Three drawers in a desk must stop before they fall out, yet come out when someone wants them to. A catch on the inside of each drawer's back does both: upright, it strikes a rail; turned flat by hand, it passes below. 300 a year, all alike.

It turns on a 3 × 16 countersunk wood screw, 15 below the back's upper edge, with a 0.5 mm spring washer behind it. The rail's underside is 1 to 2 above that edge. On its way the upright catch goes through a channel whose ceiling is 13.5 above the edge and which is 44 wide. The back is 12 thick, and the narrowest drawer is 109 wide inside, with the screw in its middle.

A drawer may be jerked with 100 N, which presses the catch backward above the edge. The rail is wood.

Everything is measured from the screw. The tip reaches 27 up, so it stands 12 above the drawer's back: at least 10 mm behind the rail, and 1.5 under the channel's ceiling. Turned flat, the piece reaches only 10 above the screw, 5 below the edge, and the drawer is free.

The shape is a strip 52 × 20 with round ends, so no corner catches as it turns. The lower arm, 25 long, gives the fingers something to push.

Hard maple, 6 thick, carries the jerk. With all 100 N at the very tip, bending at the back's edge is 100 × 12 over 20 × 6²/6 = 10 MPa, about a tenth of what maple bears along the grain, which therefore runs lengthwise. The hole is 3.3, free on the screw, with a 6 mm countersink that sinks the head. Thickness and washer leave 9.5 of screw in the back. It is routed from planed strip and waxed.

CAD program (FreeCAD, mm):

```python
"""Turn button."""

import FreeCAD as App
import Part
from FreeCAD import Vector

BUTTON_L = 52
BUTTON_W = 20
BUTTON_T = 6
BUTTON_TIP = 27
BUTTON_BORE = 3.3
BUTTON_SINK = 6

r = BUTTON_W / 2
top = BUTTON_TIP - r
bottom = BUTTON_TIP - BUTTON_L + r

outline = Part.Wire([
    Part.LineSegment(Vector(r, bottom, 0), Vector(r, top, 0)).toShape(),
    Part.Arc(Vector(r, top, 0), Vector(0, top + r, 0), Vector(-r, top, 0)).toShape(),
    Part.LineSegment(Vector(-r, top, 0), Vector(-r, bottom, 0)).toShape(),
    Part.Arc(Vector(-r, bottom, 0), Vector(0, bottom - r, 0), Vector(r, bottom, 0)).toShape(),
])
button = Part.Face(outline).extrude(Vector(0, 0, BUTTON_T))

# 90 degree countersink: as deep as its radius
sink_r = BUTTON_SINK / 2
bore = Part.makeCylinder(BUTTON_BORE / 2, BUTTON_T + 2, Vector(0, 0, -1))
sink = Part.makeCone(0, sink_r, sink_r, Vector(0, 0, BUTTON_T - sink_r))
button = button.cut(bore).cut(sink)

result = button
Part.show(result)
```
